Round the reducer that rolls a robot's forearm we need a guard that also passes on the clamping force of its screws. Measure forward from the arm housing's face, which is Ø206.

The reducer's flange, Ø188, fills 0 to 15 mm; its body, Ø155.9, goes on to 64. Eight M8 screws on Ø174 go through the flange into the housing, and must be tightened from the front. The forearm's flange, Ø144, turns between 66 and 84.

With 0° midway between two screws, the reducer has Ø5 grease ports at 90° and 270°, 24 mm forward; one gets an M6 nipple, the other an M8 plug. A Ø5 gauge pin enters the forearm's flange at 82.5°, 71 mm forward.

The joint carries 520 N m of roll and about 0.8 kN m of tilt. Coolant splashes it. Quantity: 300 a year.

The drum is a thick sleeve between the screw heads and the reducer's flange. Its inner ledge bears on that flange at 15 mm, and its rear edge stops 0.3 mm short of the housing. All the clamping force therefore goes through the flange, and none is lost on the housing's face.

It is turned from 6061-T6 tube, which is light and needs no tooling. The Ø156 bore slides over the reducer's body and centres the drum; behind the ledge the bore opens to Ø189 to clear the flange. The drum ends at 76 mm, so it covers the joint to the forearm and leaves 6 mm round the turning flange.

Ahead of the ledge the wall is 24 to 25 mm thick. That holds the eight Ø9 screw holes, the radial grease ways with their M6 and M8 threads, and the reamed gauge hole between two screws. Shallow counterbores seat the heads. Outside, it steps from Ø206 to Ø204.

The bore has 0.1 mm of play on the body, through which grease would escape and coolant would reach the ports where the grease ways cross to the reducer. Liquid sealant closes it in two bands that go right round: one on the body, between the flange and the ports, and one in the bore, just ahead of the grease ways. As the drum slides on from the front, both bands are wiped away from the holes, whereas sealant put round each port would be dragged into it. The sealant sets with the drum hard against the flange, before any grease is pumped in.

The part in CadQuery (millimetres):

```python
"""Roll drum. z runs forward from the elbow, so the housing's face lies at z = 80; angles run from +x, anticlockwise as seen from the front."""

import math
import cadquery as cq

PITCH = {3: 0.5, 4: 0.7, 5: 0.8, 6: 1, 8: 1.25, 10: 1.5, 12: 1.75, 16: 2, 20: 2.5}
CLEAR = {3: 3.4, 4: 4.5, 5: 5.5, 6: 6.6, 8: 9, 10: 11, 12: 13.5, 16: 17.5, 20: 22}
WRIST_GAUGE = 5
LEAD = 1  # lead-in chamfer
POINT = math.tan(math.radians(90 - 140 / 2))  # a drill's point, per radius

DRUM_D, DRUM_FROM, DRUM_TO, DRUM_BOLT_R, ROLL_BODY_D = 206, 80, 156, 87, 156  # along the forearm, ahead of the elbow
ROLL_FLANGE_D = 188
ROLL_FLANGE_TO = 95
ROLL_OUT = 146
DRUM_SEAM = DRUM_TO - 28
PORT_Z = 104
DRUM_TURN, ROLL_ZERO_WAY, ROLL_ZERO_Z = 22.5, 60, (ROLL_OUT + DRUM_TO) / 2  # the gauge pin goes through the drum into the forearm's flange, between the screws of both


def radial(angle, z, d, floor):
    """A cutter for a hole from outside the drum in to the radius floor."""
    return (
        cq.Workplane("YZ", origin=(0, 0, z))
        .workplane(offset=floor)
        .circle(d / 2)
        .extrude(DRUM_D / 2 + 1 - floor)
        .rotate((0, 0, 0), (0, 0, 1), angle)
    )


def zeroing(angle, z, gauge):
    """Each axis has two such holes, one in either link. They are in line at the axis's zero, where one gauge pin passes through the first into the second, and again a whole turn away if the axis goes that far"""
    return radial(angle, z, gauge, ROLL_BODY_D / 2 - 1)


outer, front = DRUM_D / 2, DRUM_D / 2 - 1
recess, bore = (ROLL_FLANGE_D + 1) / 2, ROLL_BODY_D / 2
rear = DRUM_FROM + 0.3

drum = (
    cq.Workplane("XZ")
    .polyline([
        (outer - LEAD, rear), (outer, rear + LEAD),
        (outer, DRUM_SEAM), (front, DRUM_SEAM),
        (front, DRUM_TO - LEAD), (front - LEAD, DRUM_TO),
        (bore + LEAD, DRUM_TO), (bore, DRUM_TO - LEAD),
        (bore, ROLL_FLANGE_TO + LEAD), (bore + LEAD, ROLL_FLANGE_TO),
        (recess, ROLL_FLANGE_TO),
        (recess, rear + LEAD), (recess + LEAD, rear),
    ])
    .close()
    .revolve(360, (0, 0), (0, 1))
)

# counterbored screw holes
drum = (
    drum.faces(">Z")
    .workplane(origin=(0, 0, DRUM_TO))
    .polarArray(DRUM_BOLT_R, 22.5, 360, 8)
    .cboreHole(CLEAR[8], 14, 2)
)

# on to the reducer's ports; a band of liquid sealant behind them and one ahead close the bore's play
for side in (-90, 90):
    drum = drum.cut(radial(side, PORT_Z, 5, bore - 1))

# M6 grease nipple, its core drilled by the grease way
drum = drum.cut(radial(-90, PORT_Z, 6, outer - 8))

# M8 outlet
core = (8 - PITCH[8]) / 2
thread_end = outer - 10
core_end = thread_end - 2.5 * PITCH[8]
outlet = (
    cq.Workplane("XY", origin=(0, 0, PORT_Z))
    .polyline([
        (0, outer + 1), (4, outer + 1), (4, thread_end),
        (core, thread_end), (core, core_end), (0, core_end - core * POINT),
    ])
    .close()
    .revolve(360, (0, 0), (0, 1))
)
drum = drum.cut(outlet)

drum = drum.cut(zeroing(ROLL_ZERO_WAY + DRUM_TURN, ROLL_ZERO_Z, WRIST_GAUGE))

result = drum
```
